- The fixed core of a small outrunner motor: it holds the stator and the shaft's bearings on a quadcopter's frame.
- Heights are from the frame's top face, on the motor's axis.
- Frame: 3 mm thick, with four M2 clearance holes on a 12 mm circle and a 5.5 mm centre hole. Screws come from below.
- Stator: bore 6.62, from height 5.5 to 11.5. Its wire ring hangs to 3.9 between radii 4.6 and 5.8.
- Two bearings, 2 x 5 x 2.5, as far apart as the height up to 11.5 allows. The 2 mm shaft runs through both.
- The spinning bell comes down to 4.5, at radii from 8.4 to 9.2.
- Torque 0.05 N m peak, thrust 4 N, about 44 N in a crash. The stator gets hot.
- 12,000 a year.

Bearings and stator must share one axis, or the narrow air gap closes on one side. That makes this a turned part. Aluminium 7075-T6 gives strong small threads and leads the stator's heat to the frame.

A tube of 6.6 outside takes the stator with 0.02 play for adhesive. A 7.6 collar below it sets the stator's height at 5.5. The tube's bore is 4.2, opened at both ends to 4.99 for a light press on the bearings. The steps that remain, 0.4 wide, stop them with their centres 9 mm apart. The wall round the upper bearing is 0.8.

The foot is a 9 mm hub with four lobes, milled after turning. It is 3 thick, which gives each M2 screw seven turns of thread and stays 0.9 under the stator's wire ring. The peak torque puts only 0.05 / (4 x 0.006) = 2 N on each screw. Anodising protects the surface.

The part in FreeCAD (millimetres):

```python
"""Motor base."""

import math

import FreeCAD as App
import Part
from FreeCAD import Vector

MOTOR_PCD = 12
FOOT_T, LOBE_D, FOOT_HUB_D, FOOT_FILLET = 3, 4, 9, 1.6
COLLAR_D, TUBE_D, TUBE_BORE = 7.6, 6.6, 4.2
STATOR_H = 6
STATOR_Z = 5.5
STATOR_TOP = STATOR_Z + STATOR_H
BEARING_D, BEARING_W, BEARING_PRESS = 5, 2.5, 0.01  # MR52ZZ
LEAD_IN = 0.2

ORIGIN, Z_AXIS = Vector(0, 0, 0), Vector(0, 0, 1)


def turned(*points):
    """A half section (radius, height), revolved about z."""
    corners = [Vector(r, 0, z) for r, z in points]
    half = Part.Face(Part.makePolygon(corners + corners[:1]))
    return half.revolve(ORIGIN, Z_AXIS, 360)


def foot_outline():
    hub, lobe, end = FOOT_HUB_D / 2, LOBE_D / 2, MOTOR_PCD / 2

    # Fillet between the hub and the upper side of a lobe along +x
    y = lobe + FOOT_FILLET
    centre = Vector(math.sqrt((hub + FOOT_FILLET) ** 2 - y ** 2), y, 0)
    on_hub = centre * (hub / (hub + FOOT_FILLET))
    on_lobe = Vector(centre.x, lobe, 0)
    middle = centre + ((on_hub - centre) + (on_lobe - centre)).normalize() * FOOT_FILLET

    def below(p):
        return Vector(p.x, -p.y, 0)

    # One lobe and the hub arc that leads to the next
    hub_middle = Vector(hub * math.cos(math.pi / 4), hub * math.sin(math.pi / 4), 0)
    next_lobe = Vector(on_hub.y, on_hub.x, 0)
    quarter = [
        Part.Arc(below(on_hub), below(middle), below(on_lobe)).toShape(),
        Part.LineSegment(below(on_lobe), Vector(end, -lobe, 0)).toShape(),
        Part.Arc(Vector(end, -lobe, 0), Vector(end + lobe, 0, 0), Vector(end, lobe, 0)).toShape(),
        Part.LineSegment(Vector(end, lobe, 0), on_lobe).toShape(),
        Part.Arc(on_lobe, middle, on_hub).toShape(),
        Part.Arc(on_hub, hub_middle, next_lobe).toShape(),
    ]
    edges = [e.rotated(ORIGIN, Z_AXIS, angle) for angle in (45, 135, 225, 315) for e in quarter]
    return Part.Face(Part.Wire(edges))


seat, bore, tube = (BEARING_D - BEARING_PRESS) / 2, TUBE_BORE / 2, TUBE_D / 2

base = foot_outline().extrude(Vector(0, 0, FOOT_T))
base = base.fuse(turned((0, FOOT_T), (COLLAR_D / 2, FOOT_T), (COLLAR_D / 2, STATOR_Z), (tube, STATOR_Z), (tube, STATOR_TOP - LEAD_IN),
                        (tube - LEAD_IN, STATOR_TOP), (0, STATOR_TOP))).removeSplitter()
base = base.cut(turned((0, 0), (seat + LEAD_IN, 0), (seat, LEAD_IN), (seat, BEARING_W), (bore, BEARING_W), (bore, STATOR_TOP - BEARING_W), (seat, STATOR_TOP - BEARING_W),
                       (seat, STATOR_TOP - LEAD_IN), (seat + LEAD_IN, STATOR_TOP), (0, STATOR_TOP)))
for angle in (45, 135, 225, 315):
    hole = Part.makeCylinder(1, FOOT_T + 2, Vector(MOTOR_PCD / 2, 0, -1))  # M2 on a 12 mm circle
    base = base.cut(hole.rotated(ORIGIN, Z_AXIS, angle))

result = base.removeSplitter()
Part.show(result)
```
